One end wall of a hanging switch box is 1.5 mm sheet with a hanger bolted outside. A backing part inside must keep the wall from bowing. Heights count from the box's back, widths from its centre line.

- Hanger: four M5 screws through the wall at heights 40 and 72 mm, 55.5 mm either side.
- Load: hung below the busway, half of the 30 kg box, 147 N, pulls toward it 14.5 mm outside the wall. That is 2.1 N m, tilting the hanger about a line across the box.
- The wall is screwed to the body at height 10.5 mm, and 196.5 mm either side at heights 36 and 114 mm.
- The body's end flanges lie against the wall up to height 22 mm, and from 188 mm outward on both sides. The part must sit flat on the wall between them.
- A terminal block begins 37 mm inside the wall.
- Dry indoor air; 2,000 a year.

The hanger's four screws sit in the middle of a thin wall, while the wall is held only at its edges. An angle of 3 mm S355MC, the cold-forming grade, which bears the bend's 3 mm inside radius, bridges the two. It is 371 mm long and ends 2.5 mm short of the body's flanges on each side. Its lower edge, at height 24 mm, clears the back's flange by 2 mm.

The bent edge does most of the work. It stands 22 mm off the wall at height 117 mm, level with the side screws at 114 mm, so it carries the tilting force straight across to them. With it the section has about 7,600 mm4 against 250 mm4 for the same 110 mm blank left flat, roughly 30 times the stiffness. It also stays 15 mm short of the terminal block.

The plate has four 5.5 mm holes for the hanger's screws, which hold it without any others. One laser-cut blank, one bend and zinc plating suit 2,000 a year.

CAD program (FreeCAD, mm):

```python
"""Stiffener. Backs the hanger, and takes its tilting moment to the wall's side screws.

x is minus the height above the box's back, y runs across from the centre line, and z runs into the box from the wall's inner face.
"""

import math

import FreeCAD as App
import Part
from FreeCAD import Vector

PLATE = 3
CLEAR5 = 5.5
SIDE_SCREWS = (36, 114, 258)
SIDE_SCREW_A = 196.5
HANGER_X = -56
HANGER_HOLES = [(x, a) for x in (-16, 16) for a in (-55.5, 55.5)]


l, edge = SIDE_SCREW_A - 11, SIDE_SCREWS[1] - PLATE
centre = 2 * PLATE
height = centre + 16


def bend_point(r, angle):
    """A point on the bend, at radius r and an angle down from the flange towards the plate."""
    a = math.radians(angle)
    return Vector(-edge - r * math.cos(a), -l, centre - r * math.sin(a))


# Section of the bent sheet, extruded along y
outer = [bend_point(2 * PLATE, a) for a in (90, 45, 0)]
inner = [bend_point(PLATE, a) for a in (0, 45, 90)]
flange_outer = Vector(-edge - 2 * PLATE, -l, height)
flange_inner = Vector(-edge - PLATE, -l, height)
plate_bottom = Vector(-24, -l, 0)
plate_top = Vector(-24, -l, PLATE)
section = Part.Wire([
    Part.makeLine(plate_bottom, outer[0]),
    Part.Arc(*outer).toShape(),
    Part.makeLine(outer[2], flange_outer),
    Part.makeLine(flange_outer, flange_inner),
    Part.makeLine(flange_inner, inner[0]),
    Part.Arc(*inner).toShape(),
    Part.makeLine(inner[2], plate_top),
    Part.makeLine(plate_top, plate_bottom),
])
p = Part.Face(section).extrude(Vector(0, 2 * l, 0))

# The free corners of plate and flange: the only edges as long as the sheet is thick
corners = [e for e in p.Edges if abs(e.Length - PLATE) < 1e-6]
p = p.makeFillet(5, corners)

holes = [Part.makeCylinder(CLEAR5 / 2, PLATE + 2, Vector(HANGER_X + x, a, -1)) for x, a in HANGER_HOLES]
p = p.cut(holes)

result = p
Part.show(result)
```
